The wire drive on a welding robot's elbow is live at welding voltage, up to about 100 V. Motor and encoder leads pass close to one corner of it and move with the arm. This part keeps them from touching the live metal.

Datum: the torch socket's axis on the drive's front face; x across, y up.
- The live face runs from x -16 to 46 and y -40 to 40.
- The socket is 30 mm across and stands 6 out of the face. The torch cable is plugged in there, so it stays open.
- The leads form a bundle 15 mm thick. It rises past (-30, -54), its middle 11.5 mm in front of the face, and then leads forward and up on the same side.
- The bundle's clamp reaches up to y -46.7.
- The face has two M4 threads, at (26, -28) and (26, 14).
- No load but the rubbing of leads. 3,000 a year.

Only the corner beside the leads needs cover, so the part is a flat plate of 54 x 66 mm and not a box round the drive. It runs from x -20 to 34 and y -44 to 22. At the dangerous corner it overhangs the live edges by 4 mm each way, which hides the metal's edge from a lead that swings in, and it still ends 2.7 mm above the clamp.

Acetal insulates, and leads slide on it without wearing through their jackets. At 3 mm it is stiff enough to stand on two screws, and far thicker than 100 V needs. It is laser-cut from sheet, with corners of 6 mm so that no point digs into a lead.

A hole of 30.6 fits round the socket and leaves 3 mm of it standing clear for the plug.

The screws go into live metal, so their heads are live too. Both threads lie at x 26, 46 mm from the edge that the leads pass.

The part in CadQuery (millimetres):

```python
"""Feeder shield."""

import cadquery as cq

CLEARANCE = {3: 3.4, 4: 4.5, 5: 5.5, 6: 6.6, 8: 9, 10: 11, 16: 18}  # ISO 273, medium, but M16 has 18 instead of 17.5
INSULATION_T = 3
SHIELD_Y = (-20, 34)
SHIELD_Z = (-44, 22)
SHIELD_SCREWS = [(SHIELD_Y[1] - 8, z) for z in (SHIELD_Z[0] + 16, SHIELD_Z[1] - 8)]
TORCH_SOCKET_D = 30

shield = (
    cq.Workplane("XY")
    .moveTo(sum(SHIELD_Y) / 2, sum(SHIELD_Z) / 2)
    .rect(SHIELD_Y[1] - SHIELD_Y[0], SHIELD_Z[1] - SHIELD_Z[0])
    .extrude(INSULATION_T)
    .edges("|Z")
    .fillet(6)
)
openings = (
    cq.Workplane("XY")
    .circle(TORCH_SOCKET_D / 2 + 0.3)
    .pushPoints(SHIELD_SCREWS)
    .circle(CLEARANCE[4] / 2)
    .extrude(INSULATION_T)
)

result = shield.cut(openings)
```
